Design the rear wall of a robot's connector box, where cables and air enter. Measure from the centre of the box's rear face, u upward and v sideways.

- The face is about 164 mm high and 224 mm wide. Four M8 screws pass through it at u = ±72, v = ±102. The opening inside is 150 × 210 mm, less a 22 mm boss at each screw.
- The power connector needs a 108 × 35 mm cut-out and four M4 screws on 130 × 32 mm. Its housing covers 141 × 44 mm.
- The signal connector needs 82 × 35 mm and four M4 screws on 103 × 32 mm. Its housing covers 114 × 44 mm.
- The air union has a G1/8 thread and is 15 mm across.

Both connectors stand upright, with their long sides along u. Plugging may push with 200 N. The place is indoors, dusty and splashed. Quantity: 300 a year.

Everything here is a hole in a flat wall, so I cut it by laser from 4 mm S235, then drill, tap, tumble and powder-coat it. The plate is 162 × 224 mm with 10 mm corners.

The thickness comes from the threads. It gives M4 more than five turns and G1/8 more than four, so no nuts are needed inside the box. A 200 N push over the 144 mm between screw rows bends a 100 mm strip with about 27 MPa.

The power cut-out is centred at u = −4, v = 45, and the signal cut-out at u = −18, v = −45. That leaves 46 mm between the housings. The air union sits at u = 52, v = 0, between them and near the top. Four 9 mm holes take the M8 screws.

The model, in CadQuery:

```python
"""Connector panel."""

import cadquery as cq

G1_8 = 9.728
CLEAR = {3: 3.4, 4: 4.5, 5: 5.5, 6: 6.6, 8: 9, 10: 11, 12: 13.5, 16: 17.5, 20: 22}

BOX_H = 170
BOX_W = 230
BOX_SCREWS = (2 * 72, 2 * 102)  # spacing
PANEL_T = 4
PANEL = (BOX_H - 8, BOX_W - 6)
# its place on the panel; the lengths of its cut-out and between its screws
POWER, SIGNAL = ((-4, 45), 108, 130), ((-18, -45), 82, 103)
INLET_CUT_W = 35
INLET_SCREW_W = 32
AIR_INLET = (52, 0)

panel = (
    cq.Workplane("XY")
    .box(*PANEL, PANEL_T, centered=(True, True, False))
    .edges("|Z")
    .fillet(10)
)

# connector cut-outs
for (x, y), cut, _ in (SIGNAL, POWER):
    window = (
        cq.Workplane("XY")
        .box(cut, INLET_CUT_W, PANEL_T, centered=(True, True, False))
        .edges("|Z")
        .fillet(3)
        .translate((x, y, 0))
    )
    panel = panel.cut(window)

# holes
panel = (
    panel.faces(">Z")
    .workplane(origin=(0, 0, PANEL_T))
    .rarray(*BOX_SCREWS, 2, 2)
    .hole(CLEAR[8])
)

# inlets
for (x, y), _, screws in (SIGNAL, POWER):
    panel = (
        panel.faces(">Z")
        .workplane(origin=(x, y, PANEL_T))
        .rarray(screws, INLET_SCREW_W, 2, 2)
        .hole(4)
    )

# air inlet
panel = (
    panel.faces(">Z")
    .workplane(origin=(0, 0, PANEL_T))
    .pushPoints([AIR_INLET])
    .hole(G1_8)
)

result = panel
```
